Two bearings hold a ball screw endways in a block, and this part keeps them there. The origin is the screw's axis, at the outer face of the bearings.

- The bearings are 28 mm across and stand 0.3 mm out of the block. Only their outer rings may be touched; the inner rings are 17.1 mm across and turn.
- The 16 mm screw passes through the middle.
- The block has four M4 threads on a 44 mm circle, at 45° to the upright. Its face is 48 mm wide and ends 22 mm above the axis.
- A fixed 12 mm pin stands upright on the centre line, 5.7 mm in front of the bearings. Its top is 12 mm below the axis.
- The screw can push 1,400 N against this part steadily, and 4,200 N at its motor's peak.
- We need 40 a year.

A flat plate does this job, so it is laser-cut from 5 mm 6061-T6, drilled, and black anodised. The pin decides the thickness: 5 mm leaves 0.7 mm in front of it.

The 23 mm bore clears the 16 mm screw by 3.5 mm all round and the inner ring by about 3 mm. It leaves a 2.5 mm band that bears on the outer ring. Because the bearings stand proud, the four M4 screws pull the plate onto the ring and not onto the block.

At 4,200 N each half of the plate carries 2,100 N over a lever of about 7.4 mm, or 15,600 N mm. The section through the bore is 20 x 5 mm, 83 mm³, so the stress is about 188 MPa, below the alloy's yield of at least 240 MPa. The screws could clamp harder than that, so their torque must be limited. The outline, 46 x 43 mm, stays within the block's face.

The model, in CadQuery:

```python
"""Thrust cover."""

import math
import cadquery as cq


def circle_of(diameter, first=0, count=4):
    turns = [math.radians(first + k * 360 / count) for k in range(count)]
    return [(diameter / 2 * math.cos(a), diameter / 2 * math.sin(a)) for a in turns]


CLEAR = {3: 3.4, 4: 4.5, 5: 5.5, 6: 6.6, 8: 9, 10: 11}
THRUST_COVER = 5
THRUST_SCREWS = circle_of(44, 45)

cover = (
    cq.Workplane("XY")
    .rect(46, 43)
    .extrude(THRUST_COVER)
    .edges("|Z")
    .fillet(5)
)
cover = cover.cut(cq.Workplane("XY").circle(23 / 2).extrude(THRUST_COVER))
cover = cover.cut(
    cq.Workplane("XY")
    .pushPoints(THRUST_SCREWS)
    .circle(CLEAR[4] / 2)
    .extrude(THRUST_COVER)
)

result = cover
```
